- 8,000 a year: keeps two stacked copper phase rings of a 200 V motor apart and centres the upper one.
- Copper rings: R39 inside, R43.5 outside, 1.52 mm thick. Some arms reach further out. The arms for the motor's leads are 6.4 mm wide, and those of two stacked rings lie 9.5° apart.
- Inside, it drops over a round plastic wall of R37.5.
- Outside, bare coil ends 1.2 mm thick stand on R46.05, parallel to the axis. They belong to all three phases, and each passes both rings.
- Up to 1.5 mm may lie between the rings.
- Soldering follows beside it, then epoxy potting fills everything round it. 155 °C in service.

The part is a flat washer with a hub, moulded in PPS-GF40 because the soldering iron works right beside it.

The bore is R37.65 and the hub R38.85, so each has 0.15 mm of play to its neighbour. The hub wall is then 1.2 mm, and I make the washer 1.2 mm as well, so the part fills and cools evenly. The hub rises 2.72 mm in all, flush with the top of the ring that it centres, and the next spacer lies flat on both.

The rim wants to be wide for creepage, but the coil ends begin at R45.45. It stops at R45.2, which is 1.7 mm past the rings. The surface path between plain rims is 1.7 + 1.2 + 1.7 = 4.6 mm. Under an arm it is only 2.9 mm. From a plain rim to a passing coil end of another phase it is 1.7 mm of surface and a gap of 0.25 mm, 1.95 mm in all. The lead arms come closest: at the spacer's rim their edges are 1.1 mm apart sideways and 1.2 mm in height, which makes √(1.1² + 1.2²) = 1.6 mm. In all three places the potting has to do its share, so it must fill them without voids.

CAD program (build123d, mm):

```python
"""Bus spacer. Its hub centres the next ring."""

from build123d import *

FENCE_R = (36, 37.5)
BUS_R = (39, 43.5)
BUS_T = 1.52
SPACER_R, SPACER_T, BUS_PLAY = 45.2, 1.2, 0.15


def half_section(profile):
    with BuildSketch(Plane.XZ) as section:
        Polygon(*profile, align=None)
    return section.sketch


def turned(profile):
    with BuildPart() as part:
        revolve(half_section(profile), Axis.Z)
    return part.part


bore_r, hub_r, hub_top = FENCE_R[1] + BUS_PLAY, BUS_R[0] - BUS_PLAY, SPACER_T + BUS_T

result = turned([(bore_r, 0), (SPACER_R, 0), (SPACER_R, SPACER_T), (hub_r, SPACER_T), (hub_r, hub_top), (bore_r, hub_top)])
```
